- Hangs the right edge of a sliding door on its guide and joins it to the drive belt. Datum: robot centre at floor level; x right, y rear, z up (mm).
- Guide carriage: outer face at x = 181, centred at y = −142, z = 512.5; 27 wide, 45 high, ground sides, M3 threads 20 x 20 apart. Four screws alone leave too much play to hold the door upright.
- Door: bosses end at y = −176, x = 175.9, z = 335, 450 and 565, screwed from the rear.
- Belt clamp: against x = 181, two 2.9 mm screws at y = −125.6, z = 586.5 and 601.5. It must shift 2 mm, one belt tooth.
- Another moving part passes at x = 187.
- Inside, a fixed post ends at x = 168. Two end sensors on it look outward from x = 176, y = −164, at z = 335 and 835, and sense black at 3 to 8 mm. The web must face the lower one with the door shut, and the upper one with the door open, 265 mm higher.
- Loads: 78 N along the belt; 50 N fore and aft at z = 290.
- 3,000 a year.

Carriage and belt clamp share the plane x = 181, and the door's bosses face the rear, so a flat web with one bent tab reaches all three. It is 2 mm steel, laser cut and powder coated black, for the end sensors, which it passes at 5 mm. The web ends at x = 183, which leaves room for low screw heads before the passing part at 187. The tab turns inward for the same reason.

Four 3 mm pins straddle the carriage's ground sides with 0.06 mm of play. They stand 28 mm apart in height, so the door can lean only 0.06 / 28, or 0.12 degrees. Their holes are reamed after bending, in one jig with the drilled door holes, so that bend tolerance doesn't reach the door.

The clamp's screws sit in upright slots with 2.4 mm of travel, a little over a tooth.

The web widens from 18 mm at its foot to 52 mm at the carriage, as the bending moment grows. The 50 N push at the door's foot stays under 20 MPa.

CAD program (build123d, mm):

```python
"""Right lower bracket."""

import math
from functools import cache
from build123d import *

DOOR_EDGE = -176  # y where the door's bosses end
CLEAR = {3: 3.4, 4: 4.5, 5: 5.5, 6: 6.6, 8: 9, 10: 11}  # clearance holes, ISO 273
TAPPING_CLEAR = 3.2
SHEET_T = 2
RAIL_Z = 420
RAIL_L = 400
RAIL_PITCH = 25
CARRIAGE_H = 13
CARRIAGE_W = 27
CARRIAGE_L = 45
RAIL_HOLES = [RAIL_Z + RAIL_PITCH * (k + 0.5) for k in range(RAIL_L // RAIL_PITCH)]
CARRIAGE_HOLES = [(y, z) for y in (-10, 10) for z in (-10, 10)]
BRACKET_PIN, PIN_PLAY = (3, 6), 0.06  # four pins in each door bracket straddle the carriage's ground sides, and set the door upright
BRACKET_PINS = [(s * (CARRIAGE_W + BRACKET_PIN[0] + PIN_PLAY) / 2, z) for s in (-1, 1) for z in (-14, 14)]
RAIL_STOP_D = 15
BELT_T = 1.4
PULLEY_R = 7.4
BELT_CLAMP_SCREWS = [(-6.5, -7.5), (-6.5, 7.5)]
BELT_CLAMP_SLOT = 2.4


class Door:
    """Where one door's guide and drive lie on the right side, with the door shut."""

    def __init__(self, seat_x, rail_y, shaft_y, stops, shut_stop, clamp_z, boss_x, boss_z, motor_x, sensor_y, sensor_z):
        self.seat_x, self.rail_y, self.shaft_y, self.stops, self.clamp_z = seat_x, rail_y, shaft_y, stops, clamp_z
        self.boss_x, self.boss_z, self.motor_x, self.sensor_y, self.sensor_z = boss_x, boss_z, motor_x, sensor_y, sensor_z
        self.carriage_z = stops[shut_stop] + (RAIL_STOP_D + CARRIAGE_L) / 2 * (-1 if shut_stop else 1)
        self.bracket_x = seat_x + CARRIAGE_H
        self.belt_x = self.bracket_x - 5
        self.strand_y = shaft_y - PULLEY_R - BELT_T / 2


LOWER = Door(168, -142, -111, (RAIL_HOLES[2], RAIL_HOLES[15]), 0, 594, 175.9, (335, 450, 565), -110, -164, (335, 835))
X = Vector(1, 0, 0)
Y = Vector(0, 1, 0)
CUT = Mode.SUBTRACT


def slope(degrees):
    return math.tan(math.radians(degrees))


def about(centre, offsets):
    return [(centre[0] + u, centre[1] + v) for u, v in offsets]


def pin(point, way, d, length, draft=0):
    """d across at point; it widens by draft along way."""
    plane = Plane(origin=point, z_dir=way)
    return Solid.make_cone(d / 2, d / 2 + length * slope(draft), length, plane) if draft else Solid.make_cylinder(d / 2, length, plane)


def bore(points, way, d, length, draft=0):
    add([pin(point, way, d, length, draft) for point in points], mode=CUT)


def outline(plane, corners, radius=0):
    with BuildSketch(plane) as sketch:
        with BuildLine():
            Polyline(*corners, close=True)
        make_face()
        if radius:
            fillet(sketch.vertices(), radius)
    return sketch.sketch


def pad(plane, centre, size, radius):
    """A rectangle with round corners, or a slot if the radius is half its height."""
    with BuildSketch(plane) as sketch, Locations(centre):
        if 2 * radius < min(size):
            RectangleRounded(*size, radius)
        else:
            SlotOverall(max(size), min(size), rotation=90 * (size[1] > size[0]))
    return sketch.sketch


def swept(sketch, way, length, draft=0):
    """It narrows by draft along way."""
    with BuildPart() as part:
        extrude(sketch, length, dir=way, taper=draft)
    return part.part


def across(x):
    return Plane.YZ.offset(x)


def flange(root, out, up, width, height, t, r, corner=3, angle=90):
    """Bends sheet. root: the middle of the edge where the flat ends, on its face toward up; height is taken from that face, as at 90 degrees."""
    root, side = Vector(root), out.cross(up)
    line = Axis(root + up * r, side)
    section = Face(Wire.make_polygon([root + side * (s * width / 2) - up * depth for s, depth in ((-1, 0), (1, 0), (1, t), (-1, t))]))
    add(Solid.revolve(section, angle, line))
    if height > r:
        with BuildSketch(Plane(root + out * r, side, side.cross(up))) as leg:
            with Locations((0, (height + r) / 2)):
                Rectangle(width, height - r)
            if corner:
                fillet(leg.vertices().group_by(Axis.Y)[-1], corner)
        add(swept(leg.sketch, out, t).rotate(line, angle - 90))


def door_bracket(door, corners, tab_z, tab_way, tab_length):
    """The web lies on the carriage; its tab is screwed to the door's wing."""
    t, r = SHEET_T, 1
    root = DOOR_EDGE + t + r
    with BuildPart() as bracket:
        with BuildSketch(across(door.bracket_x)) as web:
            add(outline(Plane.XY, [(root, tab_z[0])] + corners + [(root, tab_z[1])]))
            fillet([v for v in web.vertices() if v.X > root + 0.1], 3)
        extrude(amount=t, dir=X)
        flange((door.bracket_x + t * (tab_way > 0), root, sum(tab_z) / 2), -Y, tab_way * X, tab_z[1] - tab_z[0], tab_length, t, r, corner=2)
        bore([(door.boss_x, DOOR_EDGE, z) for z in door.boss_z], Y, TAPPING_CLEAR, t)
        for d, points in ((CLEAR[3], CARRIAGE_HOLES), (BRACKET_PIN[0], BRACKET_PINS)):
            bore([(door.bracket_x, y, z) for y, z in about((door.rail_y, door.carriage_z), points)], X, d, t)
        for point in about((door.strand_y, door.clamp_z), BELT_CLAMP_SCREWS):
            extrude(pad(across(door.bracket_x), point, (TAPPING_CLEAR, TAPPING_CLEAR + BELT_CLAMP_SLOT), TAPPING_CLEAR / 2), t, dir=X, mode=CUT)
    return bracket.part


@cache
def make_right_lower_bracket():
    back = LOWER.strand_y - 2
    return door_bracket(LOWER, [(-155, 322), (back, 480), (back, LOWER.clamp_z + 13), (-150, LOWER.clamp_z + 13)], (322, 580), -1, 11)


result = make_right_lower_bracket()
```
